Please draw the piece that keeps a track wheel's bearings on their axle. It goes under an M6 cap screw, whose head is 10 mm across and 6 high, in the end of a 10 mm axle.

Take the outer bearing's outside face as datum. The axle ends 0.4 mm below it, so the screw's pull, up to 6 kN, has to reach the bearing's inner ring, which is 10 mm inside and about 15 outside. The seal beyond that ring must not be rubbed, since the outer ring turns with the wheel. The wheel's own face is 8 mm out from the datum, and the screw's head may stand at most 2 mm beyond it. Wet, wiped down, undone now and then. 160 a year.

A standard M6 washer is 12 mm across and 1.6 thick, and would dish over the 0.4 mm gap at the axle's end. This one is turned from 303 stainless, 14 mm outside, 6.4 inside and 3 thick.

At 14 mm it covers most of the inner ring's face and still ends inside the ring's 15 mm, so it can't touch the seal. The screw's head presses on the washer inside a circle of 10 mm, and the ring holds it up just outside that circle. The load is mainly shear: 6,000 N over 10π x 3 mm is 64 MPa.

With 3 mm of washer and 6 of head the stack ends 9 mm out, 1 mm beyond the wheel's face. Both outer edges have a 0.3 mm bevel, so either side can face the bearing.

The part in build123d (millimetres):

```python
"""End washer."""

from build123d import *

def outline(points, radii=0):
    """A closed outline with a radius at each corner."""
    radii = radii if isinstance(radii, list) else [radii] * len(points)
    with BuildSketch() as sketch:
        with BuildLine():
            Polyline(*points, close=True)
        make_face()
        for point, radius in zip(points, radii):
            if radius:
                fillet(sketch.vertices().sort_by_distance((*point, 0))[0], radius)
    face = sketch.face()
    return face if face.normal_at().Z > 0 else -face


def half_section(outside, inside=()):
    """Half of a turned piece, from its (radius, z) corners outside and inside, both with z rising."""
    inside = list(inside) or [(0, outside[0][1]), (0, outside[-1][1])]
    return Plane.XZ * outline([*outside, *inside[::-1]])


def tube(outside_d, inside_d, length, edge=0.3):
    r, bore = outside_d / 2, inside_d / 2
    return [(r - edge, 0), (r, edge), (r, length - edge), (r - edge, length)], [(bore, 0), (bore, length)]


def turned(outside, inside=()):
    with BuildPart() as piece:
        revolve(half_section(outside, inside), Axis.Z)
    return piece.part


END_WASHER_T = 3
END_WASHER = tube(14, 6.4, END_WASHER_T)

result = turned(*END_WASHER)
```
